A notched bar locks the slide of a boat seat. This spring turns the bar back into lock when the driver lets go of the lever. 10,000 are needed a year, for use in rain and spray.

Measure from the axis of the 6 mm rod that turns with the bar:
1. The spring sits round the rod in a gap 16 mm long in the bar.
2. One leg can push on the fixed rail's corner, 3.5 mm inboard of the axis and 6 mm towards the seat.
3. The other can push on the bar's web, whose edge is 10 mm inboard and 3.2 mm towards the seat. It must press the web towards the seat.
4. Closing torque is at least 0.6 N m at rest, and at most 1.5 N m when the bar has turned 15°.

The two torques set the rate. I choose 2.4 mm wire of stainless 301, coiled on a 10 mm mean diameter, with 4.85 turns as it sits. That gives about 1.9 N m per radian. Coiled with the legs 23° closer together than they sit, 102° apart instead of 125°, it closes the bar with 0.75 N m, and with 1.25 N m after the 15° lift.

The coil's bore is 7.6 mm, so it passes over the 6 mm rod. Its legs push it sideways until it bears on the rod, and it is drawn for that place. At 2.6 mm pitch the turns don't rub, and the coil is 15 mm long in its 16 mm gap.

It is wound left-handed, so that one leg meets the rail's corner and the other the web, and lifting the bar winds it tighter. Both legs are straight and 12 mm long, enough to pass their contact edges, with no hooks to form.

CAD program (FreeCAD, mm):

```python
"""Torsion spring, drawn as it sits under load. The origin is on the coil's own axis, 0.75 mm from the rod's; z runs along the coil."""

from math import acos, atan2, cos, degrees, hypot, radians, sin
import FreeCAD as App
import Part
from FreeCAD import Vector

PLATE_W = 192
RAIL_H = 24
ROD_D = 6
LOCK_X = 99.5
LOCK_Z = 30
WEB_T = 2.8
GAP_X = -10
WIRE, COIL_R, COIL_PITCH, COIL_TURNS, LEG = 2.4, 5, 2.6, 4, 12
COIL_SHIFT, COIL_WAY = COIL_R - (WIRE + ROD_D) / 2 - 0.05, 45  # its legs push the coil aside until it bears on the rod


def polar(r, angle):
    return r * cos(radians(angle)), r * sin(radians(angle))


COIL_X, COIL_Z = [axis + shift for axis, shift in zip((LOCK_X, LOCK_Z), polar(COIL_SHIFT, COIL_WAY))]


def spring_angles():
    """Where the legs leave the coil: one bears on the rail's corner, the other on the lock bar's web."""
    corners = [(PLATE_W / 2 - COIL_X - 0.1, RAIL_H - COIL_Z - 0.1, -1), (LOCK_X + GAP_X - COIL_X, RAIL_H + WEB_T - COIL_Z, 1)]
    start, end = [degrees(atan2(z, x) + way * acos((COIL_R + WIRE / 2) / hypot(x, z))) for x, z, way in corners]
    return start, (start - end) % 360 + 360 * COIL_TURNS


WOUND = spring_angles()[1]

step = WOUND / 20
rise = COIL_PITCH * step / 360
helix = Part.makeHelix(COIL_PITCH, rise, COIL_R, 0, True).Edges[0]
path = Part.Wire([
    helix.rotated(Vector(0, 0, 0), Vector(0, 0, 1), -i * step).translated(Vector(0, 0, i * rise))
    for i in range(20)
])

profile = Part.Wire(Part.Circle(Vector(COIL_R, 0, 0), Vector(0, 1, 0), WIRE / 2).toShape())
coil = path.makePipeShell([profile], True, True)

spring = coil
for face in coil.Faces:
    if isinstance(face.Surface, Part.Plane):  # the legs
        spring = spring.fuse(face.extrude(face.normalAt(0, 0) * LEG))

result = spring
Part.show(result)
```
